A robotic mower's front end rests on two rollers, each joined from two identical pieces like this one, so 200,000 are needed a year. The roller turns on an 8 mm steel rod, the axle of a caster that swivels freely, 35 mm above the ground and between two clips 48.6 mm apart. It must roll over lawn and soil, slew sideways without digging in, and survive 210 N when the mower is set down on one corner. Mud and water get everywhere, and nobody will grease it.

PP runs on a steel rod without grease, shrugs off water and welds well. Each half is a moulded cup, 70 mm across and 24 mm wide without its welding ridge, and two are welded rim to rim into a closed roller 48 mm wide. That leaves 0.3 mm to each clip. The weld melts about 1 mm off each half, which with a plain rim would leave a roller 46 mm wide with 1.3 mm to each clip. So the rim has a ridge 1 mm high all round its welding face, beyond the hub, ribs and bosses; it melts away and brings the roller to 48 mm.

The rim is 2.5 mm thick at the weld, and the end wall is also 2.5 mm. The outer corner is rounded at 17 mm, so the roller slides over turf when it slews. Four thin ribs carry the load from rim to hub.

The bore is 8.3 mm at the outer end and widens slightly toward the weld for draft, so the rod bears near the roller's ends. One pin and one socket, 18 mm either side of the axis, let a half mate with another from the same mould when turned over.

The model, in CadQuery:

```python
"""Roller half. Two are welded rim to rim; each has one pin and one socket.
The origin is on the roller's axis in the plane of the weld; z runs along the axis to the outer end."""

import math
import cadquery as cq

ROD_D = 8
ROLLER_R = 35
ROLLER_W = 48
WELD_RIDGE = 1  # stands on the rim beyond the plane of the weld, and melts away


def tan(degrees):
    return math.tan(math.radians(degrees))


def turned(corners):
    """A round piece from the corners of its half section, (radius, z) or (radius, z, fillet)."""
    section = cq.Sketch().polygon([c[:2] for c in corners + corners[:1]])
    for x, z, r in [c for c in corners if len(c) == 3]:
        section = section.reset().vertices(cq.selectors.NearestToPointSelector((x, z, 0))).fillet(r)
    return cq.Workplane("XZ").placeSketch(section.reset()).revolve(360, (0, 0, 0), (0, 1, 0))


def peg(x, y, z0, z1, d, draft=1):
    """A round boss or core pin from its root z0 to its tip z1, d across at the tip."""
    h = abs(z1 - z0)
    return cq.Solid.makeCone(d / 2 + h * tan(draft), d / 2, h, cq.Vector(x, y, z0), cq.Vector(0, 0, z1 - z0))


side, hole = ROLLER_W / 2, ROD_D / 2 + 0.15

half = turned([
    (hole + 0.23, 0),
    (6.4, 0),
    (6.8, side - 2.5),
    (ROLLER_R - 3.4, side - 2.5, 14.5),
    (ROLLER_R - 2.5, -WELD_RIDGE),
    (ROLLER_R - 0.05, -WELD_RIDGE),
    (ROLLER_R, 0),
    (ROLLER_R - 1, side, 17),
    (hole + 0.5, side),
    (hole, side - 0.5),
])

# Four ribs, 1.4 thick at the edge, ending inside the hub and the rim
edge, root = 1.4 / 2, 1.4 / 2 + side * tan(0.6)
bar = (
    cq.Workplane("YZ")
    .polyline([(-edge, 0), (edge, 0), (root, side), (-root, side)])
    .close()
    .extrude(ROLLER_R, both=True)
)
ribs = bar.union(bar.rotate((0, 0, 0), (0, 0, 1), 90)).intersect(
    turned([(6, 0), (ROLLER_R - 1, 0), (ROLLER_R - 2, side - 1, 16), (6, side - 1)])
)

# Bosses, with the pin on the right and the socket on the left
result = (
    half.union(ribs)
    .union(peg(18, 0, side - 2, 0, 5, 0.6))
    .union(peg(-18, 0, side - 2, 0, 5, 0.6))
    .union(peg(18, 0, 0, -3, 2.8))
    .cut(peg(-18, 0, 0, side - 4, 2.6, 0.6))
)
```
